At the front left corner of a camping chair's polyester seat a clamping ring carries the load into the frame. This piece strengthens the cloth under it and hides the frame joint from the front. Datum: the ring's centre; directions are outward, inward, forward and rearward on the seat.

- The ring is 60 mm across the chair by 42 mm. It needs an opening of 46.2 × 20.2 mm and twelve 3 mm stud holes: six at 10 mm pitch across the chair, in two rows 31 mm apart.
- The seat's side edge is 40.5 mm outward and its front edge 33.3 mm forward; tape covers 8 mm of each.
- The joint hangs 30 mm below the seat and reaches 16 mm forward, 30 mm outward and 32 mm inward.
- The corner pulls with up to 443 N.
- It lies under the seat, and must fold limp with it.
- 200,000 a year, in rain and sun.

Two jobs can share one piece of cloth here: the part under the ring doubles the seat, and its front end hangs down over the joint. It is 0.5 mm coated polyester, so that both plies stretch alike under the 443 N.

The patch reaches 31 mm inward, just past the ring, and about 48 mm rearward. Outward it runs to the seat's edge, where the side tape catches it, so part of the pull goes into the bound edge. The ring's opening and stud holes are punched through it, and the studs pin both plies together.

It turns down 23 mm ahead of the datum. That is 2 mm clear of both the ring and the front tape, so neither clamps the fold. The flap is 62 mm wide and 44 mm long and hangs about 40 mm deep, past the bottom of the joint. It keeps its full width for the first 34 mm, which reach 31 mm down, then tapers to a 10 mm tip.

A taper that began after 10 mm wouldn't hide the joint: 25 mm below the seat the flap would cover only 18 mm to either side of the datum, while the joint still reaches 31 mm inward, so 13 mm of it would be left uncovered. That is why the flap tapers only below the joint (`FLAP_NECK`); less than 1 mm still shows, at the joint's inward end.

The part in FreeCAD (millimetres):

```python
"""Left front patch. Doubles the seat under a grommet, out into the side binding; its free end hangs down as the corner flap.

Origin: on the chair's centre line, at the fold, level with the patch's underside. X points forward, -Y outward, Z up.
The ring's centre, the brief's datum, is at X -23.3, Y -205.5.
"""

from math import cos, radians, sin, tan

import FreeCAD as App
import Part
from FreeCAD import Vector

TUBE = 16
BRACE_PITCH = 535
OPEN = 44
PLAY = 0.25  # along an end rivet, beside a brace
WALL = 4
WALL_IN = 3
PIVOT = 23
COLLAR = 1.5
RING_PLAY = 0.1
STUD_D = 3
EYELET_BORE = 17
GROMMET_X = 205.5
GROMMET_SLOT = 26
GROMMET_STUDS = (10, 31, 6, 2)  # pitches and counts, along and across
CLOTH = 0.5
BINDING = 8
CLOTH_ROOM = 500  # more than any panel reaches from its origin
SEAT_X, SEAT_FRONT, SEAT_WAIST = 246, -256, 228
EDGE_Y, WAIST_Y, EDGE_R = -190, -130, 30  # where the seat's side starts and ends narrowing
FRONT_PATCH_Y = -175
FLAP_W, FLAP_H, FLAP_NECK, FLAP_TIP, FLAP_DROP = 62, 44, 34, 10, 65  # the neck ends below the joint
FLAP_R = 1.5  # inside the fold
SPAN = BRACE_PITCH * cos(radians(OPEN))
CORNER = SPAN / 2 + PIVOT
BRACE_OFF = WALL / 2 + PLAY + TUBE / 2  # a brace's axis from the middle of its wall
LEFT = -1
side = LEFT
TIP_Y = WALL_IN - CORNER + side * BRACE_OFF

fold, half = SEAT_FRONT + BINDING + 2, FLAP_W / 2  # fold: where the flaps turn down
drop_cos, drop_sin = cos(radians(FLAP_DROP)), sin(radians(FLAP_DROP))


def bend(r, angle):
    """A point on the fold's arc of radius r, angle degrees into the turn."""
    a = radians(angle)
    return Vector(r * sin(a) - FLAP_R * tan(radians(FLAP_DROP / 2)), -CLOTH_ROOM, r * cos(a) - FLAP_R)


# The patch seen from above, in the seat's frame
patch_x = SEAT_X - (SEAT_X - SEAT_WAIST) * (FRONT_PATCH_Y - EDGE_Y) / (WAIST_Y - EDGE_Y)
up = Vector(0, 0, 2 * FLAP_H)
outline = Part.makePolygon([
    Vector(side * SEAT_X, fold + 2, -FLAP_H),
    Vector(side * SEAT_X, EDGE_Y, -FLAP_H),
    Vector(side * patch_x, FRONT_PATCH_Y, -FLAP_H),
    Vector(side * (GROMMET_X - half), FRONT_PATCH_Y, -FLAP_H),
    Vector(side * (GROMMET_X - half), fold + 2, -FLAP_H),
    Vector(side * SEAT_X, fold + 2, -FLAP_H),
])
shape = Part.Face(outline).extrude(up)
corner = Vector(side * SEAT_X, EDGE_Y, 0)
corner_edge = min(shape.Edges, key=lambda e: e.CenterOfMass.distanceToPoint(corner))
shape = shape.makeFillet(EDGE_R, [corner_edge])
flap = Part.makeBox(
    FLAP_W, 2 * FLAP_H, 2 * FLAP_H, Vector(side * GROMMET_X - half, fold - FLAP_H, -FLAP_H)
)

# What is punched for a grommet's collar and studs
collar_d = EYELET_BORE + 2 * (COLLAR + RING_PLAY)
grommet = Vector(side * GROMMET_X, TIP_Y, -FLAP_H)
c, r = GROMMET_SLOT / 2, collar_d / 2
slot = Part.Wire([
    Part.LineSegment(grommet + Vector(-c, -r, 0), grommet + Vector(c, -r, 0)).toShape(),
    Part.Arc(
        grommet + Vector(c, -r, 0), grommet + Vector(c + r, 0, 0), grommet + Vector(c, r, 0)
    ).toShape(),
    Part.LineSegment(grommet + Vector(c, r, 0), grommet + Vector(-c, r, 0)).toShape(),
    Part.Arc(
        grommet + Vector(-c, r, 0), grommet + Vector(-c - r, 0, 0), grommet + Vector(-c, -r, 0)
    ).toShape(),
])
collar_hole = Part.Face(slot).extrude(up)
pitch_x, pitch_y, count_x, count_y = GROMMET_STUDS
stud_holes = [
    Part.makeCylinder(
        STUD_D / 2,
        2 * FLAP_H,
        grommet + Vector((i - (count_x - 1) / 2) * pitch_x, (j - (count_y - 1) / 2) * pitch_y, 0),
    )
    for i in range(count_x)
    for j in range(count_y)
]

shape = (
    shape.fuse(flap)
    .removeSplitter()
    .cut([collar_hole] + stud_holes)
    .translated(Vector(0, -fold, 0))
    .rotated(Vector(0, 0, 0), Vector(0, 0, 1), 90)
)

# The cloth, flat on the seat and turned down at the fold
profile = Part.Wire([
    Part.makePolygon([
        bend(FLAP_R + CLOTH, 0),
        Vector(-3 * FLAP_H, -CLOTH_ROOM, CLOTH),
        Vector(-3 * FLAP_H, -CLOTH_ROOM, 0),
        bend(FLAP_R, 0),
    ]),
    Part.Arc(bend(FLAP_R, 0), bend(FLAP_R, FLAP_DROP / 2), bend(FLAP_R, FLAP_DROP)).toShape(),
    Part.makePolygon([
        bend(FLAP_R, FLAP_DROP),
        Vector(FLAP_H * drop_cos, -CLOTH_ROOM, -FLAP_H * drop_sin),
        Vector(
            FLAP_H * drop_cos + CLOTH * drop_sin, -CLOTH_ROOM, -FLAP_H * drop_sin + CLOTH * drop_cos
        ),
        bend(FLAP_R + CLOTH, FLAP_DROP),
    ]),
    Part.Arc(
        bend(FLAP_R + CLOTH, FLAP_DROP),
        bend(FLAP_R + CLOTH, FLAP_DROP / 2),
        bend(FLAP_R + CLOTH, 0),
    ).toShape(),
])
drape = Part.Face(profile).extrude(Vector(0, 2 * CLOTH_ROOM, 0))

# The flap narrows from its neck to its tip
flap_plane = App.Placement(
    Vector(0, side * GROMMET_X, 0), App.Rotation(Vector(0, 1, 0), FLAP_DROP)
)
trim = []
for s in (1, -1):
    triangle = Part.makePolygon([
        Vector(FLAP_NECK, s * half, -2 * CLOTH),
        Vector(FLAP_H, s * FLAP_TIP / 2, -2 * CLOTH),
        Vector(FLAP_H, s * FLAP_W, -2 * CLOTH),
        Vector(FLAP_NECK, s * half, -2 * CLOTH),
    ])
    wedge = Part.Face(triangle).extrude(Vector(0, 0, 4 * CLOTH))
    wedge.Placement = flap_plane
    trim.append(wedge)

result = drape.common(shape).cut(trim).removeSplitter()
Part.show(result)
```
